Design the front and ends of an indoor power box, 426 x 85 x 84 mm deep. Datum: front's lower left corner; x right, y back, z up.

- Breakers, from behind: (26.5, 67.5, 191.5, 232.5, 398.5; z 45.5) and (313; 41), the last with flush screws. Each: 15.8 mm bosses at ±9.525, handle tie bar between them, M3 inserts at ±9.525, +15/-27.2.
- Cord bushings, double-D: 22.2 x 19.6 at x 122.5/155.5, z 21.5/60.5; 29.5 x 25 at (366, 42.5).
- 3 mm rivet pairs, 10 apart: (102.5, 80), (410, 80).
- M4 screws: (102.5, 13), (322.5, 76). M3: (317.5, 66), (327.5, 66). M3 press stud: (314, 76).
- Moving finger, 1.2 wide: x 337.9, z 50.5 to 76.5.
- M5 press stud in each end: y 68, z 40.
- A rear shell slides inside, held above and below by flush M3 screws: x 40/213/386, y 11; x 11/415, y 56.

Cords pull 156 N. 2,000 a year.

Everything hangs on this piece, so it is 1.5 mm galvanised steel, turret-punched, bent and powder-coated. At 2,000 a year the many holes suit standard punches without a die. The paint is masked off at the press studs, which carry the earth, and round the M3 holes of the five breakers at z 45.5, whose screws also hold steel handle guards: bare zinc must bond them.

Front and ends fold from one blank. Lips 18 mm wide run along the top and bottom edges of all three walls. They stiffen the front against cord pulls and give the shell's screws a seat, countersunk 6.3 mm so that heads lie flush. The corners stay open, with 0.3 mm between neighbouring lips, so nothing needs welding.

Boss holes are 16.5 mm, 0.35 mm clear all round. An 11 mm square joins each pair, because the tie bar must pass through as the breaker enters from behind. The finger's slot is 3.2 x 29 mm: 1 mm clear each side and 1.5 mm at each end of travel.

The rivet holes end 0.35 mm below the bend and would be pulled oval by it, so they are drilled after bending.

CAD program (CadQuery, mm):

```python
"""Tray."""

import cadquery as cq

T = 1.2
WALL = 1.5  # bears the pull on the cords
MID = T / 2
M3_HOLE = 3.4
M4_LOOSE = 5
SINK_D, SINK_HOLE = 6.3, 4.1  # ISO 15065 countersink for M3
W, H, D = 426, 85, 84
LIP, LIP_GAP = 18, 0.3
SCREW_IN = 11  # case screws from the edges
CASE_SCREWS = [(x, SCREW_IN) for x in (40, W / 2, W - 40)] + [(x, 56) for x in (SCREW_IN, W - SCREW_IN)]
EARTH_Y, EARTH_Z = 68, 40  # an earth stud in each end, between the rows of terminals
TAB_X = (102.5, 410)
RIVET_Z, RIVET_PITCH, RIVET_HOLE = 80, 10, 3.3  # blind rivets of 3 mm
POST = (TAB_X[0], 13)  # an M4 screw holds the foot of the front on a post behind it
OUTPUTS = [(x, 45.5) for x in (26.5, 67.5, 191.5, 232.5)]
BYPASS, INPUT = (313, 41), (398.5, 45.5)
GUARDED = OUTPUTS + [INPUT]
BREAKERS = GUARDED + [BYPASS]
POLE, FIX_PITCH, FIX_UP = 19.05, 42.2, 15
POLES = (-POLE / 2, POLE / 2)
FIXINGS = [(x, z) for z in (FIX_UP, FIX_UP - FIX_PITCH) for x in POLES]
BOSS_HOLE = 16.5
TIE_GAP = 11
OUTLETS = [(122.5, 60.5), (122.5, 21.5), (155.5, 21.5), (155.5, 60.5)]  # in the order of their breakers
INLET = (366, 42.5)
OUTLET_HOLE, INLET_HOLE = (22.2, 19.6), (29.5, 25)  # the bushings' standard double-D holes
COVER_X = 322.5
COVER_W = 32
COVER_FLANGE_END = 50.5
LOCK_SCREW_Z = 56
STROKE = 20
BRACKET_Z = 66
STANDOFFS = [(x, BRACKET_Z) for x in (-5, 5)]
LOCK_Z = LOCK_SCREW_Z + STROKE  # a third standoff, which also takes the lock screw
BRAID_X = -8.5  # the stud in the front that earths the cover, level with that standoff
FINGER_H = 6
FINGER_SLOT = (3.2, FINGER_H + STROKE + 3)
FINGER_SLOT_AT = (COVER_X + COVER_W / 2 - MID, COVER_FLANGE_END + (FINGER_H + STROKE) / 2)


def fold(plane, origin, width, depth, length, t=WALL):
    """A channel of bent sheet, its back along the plane's x and its flanges along y."""
    r = 2 * t
    return (
        cq.Workplane(plane, origin=origin)
        .moveTo(0, depth)
        .lineTo(0, r)
        .tangentArcPoint((r, 0), relative=False)
        .lineTo(width - r, 0)
        .tangentArcPoint((width, r), relative=False)
        .lineTo(width, depth)
        .lineTo(width - t, depth)
        .lineTo(width - t, r)
        .tangentArcPoint((width - r, t), relative=False)
        .lineTo(r, t)
        .tangentArcPoint((t, r), relative=False)
        .lineTo(t, depth)
        .close()
        .extrude(length)
    )


def double_d(points, d, flats):
    """Cutters for the front: circles with two upright flats."""
    front = cq.Workplane("XZ").pushPoints(points)
    return front.circle(d / 2).extrude(-WALL).intersect(
        cq.Workplane("XZ").pushPoints(points).rect(flats, d + 1).extrude(-WALL)
    )


r = 2 * WALL
tray = fold("XY", (0, 0, r), W, D, H - 2 * r)  # front and ends
tray = tray.union(fold("ZY", (W - r, 0, 0), H, LIP, W - 2 * r))  # lips of the front
for z in (0, H - WALL):  # they run on over the corners
    tray = tray.union(cq.Workplane("XY", origin=(0, r, z)).box(W, LIP - r, WALL, centered=False))

# lips of the ends
end = fold("ZX", (0, LIP + LIP_GAP, 0), H, LIP, D - LIP - LIP_GAP)
tray = tray.union(end).union(end.mirror("YZ", (W / 2, 0, 0)))

tray = (
    tray.copyWorkplane(cq.Workplane("XZ"))
    .pushPoints([(x + pole, z) for x, z in BREAKERS for pole in POLES])
    .hole(BOSS_HOLE, WALL)
    .pushPoints(BREAKERS)
    .rect(TIE_GAP, TIE_GAP)  # passes the handles' tie bar
    .cutBlind(-WALL)
    .pushPoints([(x + dx, z + dz) for x, z in GUARDED for dx, dz in FIXINGS])
    .hole(M3_HOLE, WALL)
    .pushPoints([(x + dx, RIVET_Z) for x in TAB_X for dx in (-RIVET_PITCH / 2, RIVET_PITCH / 2)])
    .hole(RIVET_HOLE, WALL)
    .pushPoints([(COVER_X + x, z) for x, z in STANDOFFS])
    .hole(M3_HOLE, WALL)
    .pushPoints([POST, (COVER_X, LOCK_Z)])
    .hole(M4_LOOSE, WALL)
    .pushPoints([(COVER_X + BRAID_X, LOCK_Z)])
    .hole(3, WALL)
    .pushPoints([FINGER_SLOT_AT])
    .rect(*FINGER_SLOT)
    .cutBlind(-WALL)
    .pushPoints([(BYPASS[0] + x, BYPASS[1] + z) for x, z in FIXINGS])
    .cskHole(SINK_HOLE, SINK_D, 90, depth=WALL)  # flush screws
)
tray = tray.cut(double_d(OUTLETS, *OUTLET_HOLE)).cut(double_d([INLET], *INLET_HOLE))
tray = tray.cut(cq.Workplane("YZ").center(EARTH_Y, EARTH_Z).circle(5 / 2).extrude(W))

# case screws, from above and from below
tray = (
    tray.copyWorkplane(cq.Workplane("XY", origin=(0, 0, H)))
    .pushPoints(CASE_SCREWS)
    .cskHole(SINK_HOLE, SINK_D, 90, depth=WALL)
)
tray = (
    tray.copyWorkplane(cq.Workplane("YX"))
    .pushPoints([(y, x) for x, y in CASE_SCREWS])
    .cskHole(SINK_HOLE, SINK_D, 90, depth=WALL)
)

result = tray
```
